In a climbing toy the battery holder hangs below an upright plate, and this piece joins the two.

Datum: the lower front edge of the plate.
- The plate is 2 mm thick and leans back 4°. Its lower edge is 11.5 mm above the holder's flat top.
- On the plate's back: two M2 screws side by side, 5 mm apart, 2.5 mm above the lower edge.
- On the holder's top: two M2 screws in line, 11.5 and 16.5 mm behind the datum.
- A soft 6 mm cord is wound once round the piece between plate and holder.
- Worst load: the toy is held level by its holder, and the other 77 g hangs about 45 mm out. Allow three times that for knocks, with no lasting bend.
- Indoor use; 50,000 a year.

Three times 77 g at 45 mm is 2.27 N × 45 mm = 102 N·mm, and it must pass a single bend. I use S355 strip, 10 mm wide and 0.91 mm thick, stamped and zinc plated. The weakest section is at the first holder screw, where 7.8 mm of width remains: 102 / (7.8 × 0.91² / 6) = 95 MPa, well under 355.

The plate leans back 4°, so the foot is formed past square, to 94°. The inside radius of 2.1 mm is over twice the thickness, which suits a strong strip.

Two holes side by side take the plate's screws, and two in line take the holder's. All are 2.2 mm, since nothing here has to locate a gear. The upright between them has no holes and straight edges, which leaves a plain band for the cord.

The part in OpenSCAD (millimetres):

```openscad
// Holder bracket. The origin is the middle of the upright's top edge, on the face against the plate's back, 5 mm up from the plate's lower edge.
// X runs down the plate, and Z points back from it.

$fn = 96;
eps = 0.01;

sides = [-1, 1];
pitch = 5;
hole_d = 2.2;  // clears an M2 screw
corner_r = 1;
plate_t = 2;
lean = 4;  // the plate leans back over the holder
plate_lift = 11.5;  // above the holder
strip_w = 10;
stem_t = 0.91;
stem_r = 2.1;
holder_y = 7.5;
tray_screws = [4, 9];

stem_drop = (plate_lift - plate_t * sin(lean)) / cos(lean);
stem_heel = plate_t * cos(lean) - stem_drop * sin(lean);
stem_angle = 90 + lean;
outer_r = stem_r + stem_t;
setback = outer_r * tan(stem_angle / 2);

// straight lengths on either side of the bend
upright_l = pitch + stem_drop - setback;
foot_l = holder_y + tray_screws[1] - stem_heel + pitch / 2 - setback;

// A point at radius r in the bend, a degrees round from the upright
function bend_point(r, a) = [upright_l + r * sin(a), outer_r - r * cos(a)];

module side_profile() {
    steps = 32;
    run = foot_l * [cos(stem_angle), sin(stem_angle)];
    polygon([
        [0, 0],
        for (i = [0:steps]) bend_point(outer_r, stem_angle * i / steps),
        bend_point(outer_r, stem_angle) + run,
        bend_point(stem_r, stem_angle) + run,
        for (i = [steps:-1:0]) bend_point(stem_r, stem_angle * i / steps),
        [0, stem_t]
    ]);
}

// Waste outside the rounded corners of a strip that starts at x = 0
module corner_waste() {
    for (side = sides)
        scale([1, side])
            difference() {
                translate([-eps, strip_w / 2 - corner_r])
                    square(corner_r + eps);
                translate([corner_r, strip_w / 2 - corner_r])
                    circle(corner_r);
            }
}

module cut_through() {
    translate([0, 0, -eps])
        linear_extrude(stem_t + 2 * eps)
            children();
}

// Moves from the start of the blank to the start of the foot, past the bend
module on_foot() {
    translate([upright_l, 0, outer_r])
        rotate([0, -stem_angle, 0])
            translate([0, 0, -outer_r])
                children();
}

module stem() {
    difference() {
        rotate([90, 0, 0])
            linear_extrude(strip_w, center = true)
                side_profile();

        cut_through() {
            corner_waste();
            for (side = sides)
                translate([pitch / 2, side * pitch / 2])
                    circle(d = hole_d);
        }

        on_foot()
            cut_through() {
                translate([foot_l, 0])
                    mirror([1, 0])
                        corner_waste();
                for (y = tray_screws)
                    translate([foot_l - pitch / 2 - tray_screws[1] + y, 0])
                        circle(d = hole_d);
            }
    }
}

stem();
```
